A folding screen turns on this bracket at the left rear of a console drawer, 4,000 a year. Taking the hinge axis as datum, the bracket stands on a flat seat 29.8 mm below it, with M3 screws from underneath at 24 ahead and 11 behind, 161 and 174 mm from the drawer's mid-plane.
It holds a torque insert on its inner side (nose 9 mm in diameter and 2.5 long, M4 screws 14 below the axis and 5 to either side) and an M4 cap screw, 12.0 behind and 2.9 above the axis, that stops the screen's arm. The arm's inner face turns 187.5 mm from the mid-plane. A bulkhead stands 20 mm behind the axis, and a cover's front wall 10 mm ahead of it comes down to 11 mm above the seat. Pushing the open screen back loads the bracket with 10.8 N m and the stop with 1.3 kN.

The bracket is an L in 2.5 mm steel, as thick as the insert's nose is long. Its upright stands 0.8 mm inside the arm and is 28 mm long, to fit between cover and bulkhead.

The foot runs on forward under the cover as a toe. That spreads the screws over 35 mm, so 10.8 N m pulls on the front pair with about 310 N. At the toe's root, 14.5 mm from those screws, the stress is 4,480 / 26 = about 170 MPa. Mild sheet would have little margin there, and the stop hangs on under four turns of M4 thread. So the piece is C45, laser-cut, bent, drilled and tapped soft, then hardened and nickel-plated.

The bend has a 4 mm inner radius. A 9.1 mm hole centres the insert's nose, so its two screws don't have to carry the screen's weight.

The model, in OpenSCAD:

```openscad
/*
Left hinge bracket.

x runs back, y to the left from the drawer's mid-plane, z up. The hinge axis lies at x = 350, z = 35.
*/

$fn = 96;

SHEET = 1.2;
PLATE = 2;
HEAVY = 2.5;
PLAY = 0.25;  // between coated sheets that slide together
TRAY_Z = 1;
FLOOR_Z = TRAY_Z + SHEET;
BULKHEAD_X = 370;
AXIS_X = 350;
AXIS_Z = 35;
OPEN_MOST = 120;
HUB_R = 6.5;
HUB_GAP = 0.8;
NOSE_D = 9;
STOP_D = 7;  // the head of an M4 cap screw is the stop
STOP_LEVER = 8.5;
STOP_SEAT = 1;
DOUBLER_T = 3;
BRACKET_FOOT = [319, 154];
LEAN = OPEN_MOST - 90;
STOP_OFFSET = HUB_R + STOP_D / 2 - STOP_SEAT;
STOP_X = AXIS_X + STOP_LEVER * sin(LEAN) + STOP_OFFSET * cos(LEAN);
STOP_Z = AXIS_Z + STOP_LEVER * cos(LEAN) - STOP_OFFSET * sin(LEAN);
CAP_X = 339;
LCD = [296.5, 358.5, 10.5];
LCD_SPACER = 10;
ARM_Y = LCD[1] / 2 + LCD_SPACER + PLAY;
UPRIGHT_Y = ARM_Y - PLATE - HUB_GAP;

BRACKET_SCREWS = [for (x = [326, 361], y = [161, 174]) [x, y]];
BARREL_SCREWS = [for (x = [-5, 5]) [AXIS_X + x, AXIS_Z - 14]];
LID_STOP = [STOP_X, STOP_Z];

toe = BRACKET_FOOT[0];
inner = BRACKET_FOOT[1];
front = CAP_X + 1.5;
foot = FLOOR_Z + DOUBLER_T;
r = 4;
back = BULKHEAD_X - 1.5;
top = AXIS_Z + HUB_R + 0.3;
eps = 0.01;

// Quarter circle from the foot up to the upright
function bend(radius) = [
    for (i = [0 : $fn / 4])
        let (a = -90 + i * 360 / $fn)
        [UPRIGHT_Y - HEAVY - r + radius * cos(a), HEAVY + r + radius * sin(a)]
];

function reversed(points) = [for (i = [len(points) - 1 : -1 : 0]) points[i]];

// Section in y and z, with z from the underside of the foot
module profile() {
    polygon(concat(
        [[inner, 0]],
        bend(r + HEAVY),
        [[UPRIGHT_Y, top - foot], [UPRIGHT_Y - HEAVY, top - foot]],
        reversed(bend(r)),
        [[inner, HEAVY]]
    ));
}

module bracket() {
    // Bent sheet: foot and upright
    translate([front, 0, foot])
        rotate([90, 0, 90])
            linear_extrude(height = back - front)
                profile();

    // Toe of the foot
    translate([toe, inner, foot])
        cube([front - toe + eps, UPRIGHT_Y - HEAVY - r - 1 - inner, HEAVY]);
}

module foot_hole(p, d) {
    translate([p[0], p[1], foot - eps])
        cylinder(d = d, h = HEAVY + 2 * eps);
}

module upright_hole(p, d) {
    translate([p[0], UPRIGHT_Y + eps, p[1]])
        rotate([90, 0, 0])
            cylinder(d = d, h = HEAVY + 2 * eps);
}

difference() {
    bracket();

    for (p = BRACKET_SCREWS) foot_hole(p, 3);  // tapped M3
    for (p = concat([LID_STOP], BARREL_SCREWS)) upright_hole(p, 4);  // tapped M4
    upright_hole([AXIS_X, AXIS_Z], NOSE_D + 0.1);
}
```
